- Job: carry a servo's turn through the wall of a bait boat to the catch outside, and keep the lake out.
- Datum: the wall's inner face, z outward.
- Servo output: a 21-tooth spline, 4.8 mm across, ending at z = -6.4; at its foot is a plain collar, also 4.8 mm across, that ends at z = -9.2. The servo must never be pressed endwise.
- Guide: a plastic bracket with a reamed 5 mm bore from about z = -2.7 to 7, its inner end at z = -3.4. Seal: an O-ring of 3.2 x 1 mm.
- Room for a larger diameter inside: 9 mm across, down to z = -9.4.
- Catch: 1.5 mm stainless sheet, its underside at z = 7.47, held by an M2.5 screw; it must not slip on the spindle.
- Torque: 0.18 N m at stall, through 75 degrees.
- Two a boat, 40,000 a year. It works under water and may stand unused all winter.

Turned brass suits a wet spindle that runs in plastic: it does not rust, takes a clean thread and can be broached for the spline.

The journal is 4.94 mm for the 5 mm bore. A groove of 3.4 mm leaves 0.8 mm for the 1 mm O-ring, a squeeze of 20%. The groove has the spindle's smallest diameter, and I keep it solid, between the socket's end and the thread's. At stall it sees 16 x 180/(pi x 3.4³) = 23 MPa in shear.

Inside, a 7.4 mm hub holds the splined socket. Its floor, at z = -5.6, is 0.8 mm beyond the servo's spline, and the hub's inner end, at z = -8.4, is 0.8 mm from the servo's collar. The hub's shoulder stands 0.1 mm off the bracket, so there is about 0.6 mm of end play and assembly does not pinch the servo.

Both gaps are set by a push inward on the catch, which must not press the servo: the catch is about 0.5 mm off the bracket's outer end, so with only 0.2 mm at the collar the hub would land there 0.3 mm too soon. With 0.8 mm the catch lands on the bracket first, about 0.3 mm before the hub would touch, and 2 mm of the spline still drives. A hard push on the catch is still to be tested.

Outside, two flats 3.8 mm apart drive the catch. They start at the catch's underside, and the spindle ends 0.1 mm below its outer face, so the screw clamps the sheet and not the spindle's end. The thread is 6 mm deep.

The model, in build123d:

```python
"""Catch spindle."""

import math
from build123d import *

SHEET_T = 1.5
CATCH_UP = 7.47  # the catch's underside beyond the bracket's seat
SPINDLE_D, SPINDLE_PLAY, SPINDLE_FLATS, SPINDLE_HUB, SPINDLE_FROM, SPINDLE_NECK, SPINDLE_THREAD = 5, 0.06, 3.8, 7.4, -8.4, -3.5, 6  # the hub ends 0.8 short of the servo's collar
SERVO_SEAT = -17.7
SPLINE_FLOAT = 0.8  # the servo's spline stops so far short of the socket's floor
SERVO_EAR_T = 2.5
SPLINE_D, SPLINE_TEETH, SPLINE_TOP = 4.8, 21, 13.8
UP = (Align.CENTER, Align.CENTER, Align.MIN)


def sin(degrees):
    return math.sin(math.radians(degrees))


def cos(degrees):
    return math.cos(math.radians(degrees))


def steps(start, end, count):
    return [start + (end - start) * k / count for k in range(count + 1)]


def rounded(points):
    """A flat face inside the points (u, v) or (u, v, corner radius)."""
    face = Face(Wire.make_polygon([p[:2] for p in points]))
    for u, v, r in (p for p in points if len(p) == 3):
        face = face.fillet_2d(r, [min(face.vertices(), key=lambda c: math.hypot(c.X - u, c.Y - v))])
    return face if face.normal_at().Z > 0 else -face


def turned(points):
    """A body of revolution about z from its half section (r, z) or (r, z, corner radius)."""
    return Solid.revolve(Plane.XZ * rounded(points), 360, Axis.Z)


def spline_points(play=0.0):
    """The servo's output spline."""
    return [((SPLINE_D / 2 + play - 0.3 * (k % 2)) * cos(a), (SPLINE_D / 2 + play - 0.3 * (k % 2)) * sin(a)) for k, a in enumerate(steps(0, 360, 2 * SPLINE_TEETH)[:-1])]


SOCKET_TOP = SERVO_SEAT - SERVO_EAR_T + SPLINE_TOP + SPLINE_FLOAT  # the floor of the spindle's socket
SPINDLE_TOP = CATCH_UP + SHEET_T - 0.1
GROOVE_Z, GROOVE_W, GROOVE_D = -2, 1.4, 3.4  # for the O-ring

r, hub, drill = (SPINDLE_D - SPINDLE_PLAY) / 2, SPINDLE_HUB / 2, SPLINE_D / 2 - 0.3
outside = [(hub - 0.3, SPINDLE_FROM), (hub, SPINDLE_FROM + 0.3), (hub, SPINDLE_NECK), (r, SPINDLE_NECK), (r, GROOVE_Z), (GROOVE_D / 2, GROOVE_Z), (GROOVE_D / 2, GROOVE_Z + GROOVE_W), (r, GROOVE_Z + GROOVE_W),
           (r, SPINDLE_TOP - 0.3), (r - 0.3, SPINDLE_TOP)]
end = SPINDLE_TOP - SPINDLE_THREAD
inside = [(1.25, SPINDLE_TOP), (1.25, end), (1.025, end), (1.025, end - 1.4), (0, end - 2), (0, SOCKET_TOP + 0.8 + 0.6 * drill), (drill, SOCKET_TOP + 0.8), (drill, SPINDLE_FROM)]  # M2.5
with BuildPart() as spindle:
    add(turned(outside + inside))
    with BuildSketch(Plane.XY.offset(SPINDLE_FROM)):
        Polygon(*spline_points(0.02), align=None)
    extrude(amount=SOCKET_TOP - SPINDLE_FROM, mode=Mode.SUBTRACT)
    with Locations([(way * (SPINDLE_FLATS + 2) / 2, 0, CATCH_UP) for way in (-1, 1)]):
        Box(2, 2 * SPINDLE_D, 2, align=UP, mode=Mode.SUBTRACT)

result = spindle.part
```
